Behind a robot's elbow is an open bay in a casting, and one plate has to hold the cable fittings there. Coordinates are (right, up) from the forearm's roll axis, seen from the front, in mm.

- Casting: rims from 66 to 82 below and from 58 to 74 above, between -118 and 44 across.
- Roll motor: 60 square at (-73.5, 0). Its gearhead stands in the plate; its sockets, behind the plate, reach 42 up. Its two leads, of 6 and 5, come out of the bay above the gearhead, up to 45 over the axis. The plate goes on over the fitted motor, and the motor must come out backwards with the plate in place.
- Torch cable connector: 40 mm body on the axis, three M4 screws on a 54 circle.
- Cable drum in front: M4 threads at radius 38, at 60° and 270°.
- Harness clamp at (-60, -52): two cables of 16 and 12, 20 apart across; screws 68 apart.
- Four thin leads to be tied down at (-30, 37).

Only cable pulls load it. Grinding dust, 1,500 a year.

The plate is flat and mostly holes, so I laser-cut it from pickled hot-rolled S235 sheet, with no tooling, and tap it in a jig. Four millimetres gives the connector's and clamp's M4 screws nearly six threads each, so no loose nuts are needed in the bay. That thickness calls for hot-rolled sheet: cold-rolled DC01 normally ends at 3 mm, which would leave those screws little more than four threads. Pickling takes off the mill scale, which would otherwise flake away under the paint.

It measures 153 × 147 mm and is held by four M4 screws in the casting's rims. The motor's cutout is 67 × 80 mm and reaches 48 above the axis, so the plate goes on over the motor's sockets, and the motor's two leads pass above the gearhead. A 40.6 mm hole takes the torch connector. Two plain holes let screws through into the drum.

The harness window is 50 × 28 mm, under the clamp. At the tie point two short slots let a cable tie loop through the sheet. The edges are tumbled before painting, since cables lie against them.

The model, in OpenSCAD:

```openscad
// Bay plate, of pickled hot-rolled S235, seen from the front. x counts to the right from the roll axis, y up from the elbow's axis, which is 200 below the roll axis; z = 0 is the rear face.

$fn = 96;

CLEARANCE = 4.5;  // M4
TAP = 4;  // M4
ELBOW_OFFSET = 200;
ENTRY_WINDOW = [28, 50];
ENTRY_SCREW_SPAN = 68;
BAY_PLATE = [-117, 36, 123, 270, 5];  // x, y, corner radius
BAY_SHEET = 4;
BAY_MOTOR_CUTOUT = [-107, -40, 168, 248, 4];  // x, y, corner radius
BAY_SCREWS = [[-110, 129], [24, 129], [24, 264], [-110, 264]];
BAY_ENTRY = [-60, 148];
COUPLING_D = 40;
COUPLING_SCREWS = [for (a = [0, 120, 240]) polar(27, a)];
DRUM_SCREWS = [for (a = [60, 270]) polar(38, a)];
// a cable tie's section; x, y and loop of the one on the bay plate
TIE = [4.5, 1.2];
BAY_TIE_AT = [-30, 237.3];
BAY_TIE = [5, 17];

function polar(radius, angle) = radius * [cos(angle), sin(angle)];

module oblong(u0, u1, v0, v1, radius) {
    translate([u0, v0])
        offset(r = radius) offset(delta = -radius)
            square([u1 - u0, v1 - v0]);
}

module panel_outline(width, height, radius) {
    oblong(-width / 2, width / 2, -height / 2, height / 2, radius);
}

module slot(span, width) {
    hull()
        for (x = [-span / 2, span / 2])
            translate([x, 0]) circle(d = width);
}

module discs(points, d) {
    for (p = points)
        translate(p) circle(d = d);
}

linear_extrude(BAY_SHEET)
    difference() {
        oblong(BAY_PLATE[0], BAY_PLATE[1], BAY_PLATE[2], BAY_PLATE[3], BAY_PLATE[4]);

        oblong(BAY_MOTOR_CUTOUT[0], BAY_MOTOR_CUTOUT[1], BAY_MOTOR_CUTOUT[2], BAY_MOTOR_CUTOUT[3], BAY_MOTOR_CUTOUT[4]);

        translate(BAY_ENTRY) {
            panel_outline(ENTRY_WINDOW[1], ENTRY_WINDOW[0], 10);
            discs([[-ENTRY_SCREW_SPAN / 2, 0], [ENTRY_SCREW_SPAN / 2, 0]], TAP);
        }

        translate(BAY_TIE_AT)
            for (side = [-1, 1])
                translate([0, side * (BAY_TIE[0] + 4) / 2]) slot(TIE[0], 4);

        translate([0, ELBOW_OFFSET]) {
            circle(COUPLING_D / 2 + 0.3);
            discs(DRUM_SCREWS, CLEARANCE);
            discs(COUPLING_SCREWS, TAP);
        }

        discs(BAY_SCREWS, CLEARANCE);
    }
```
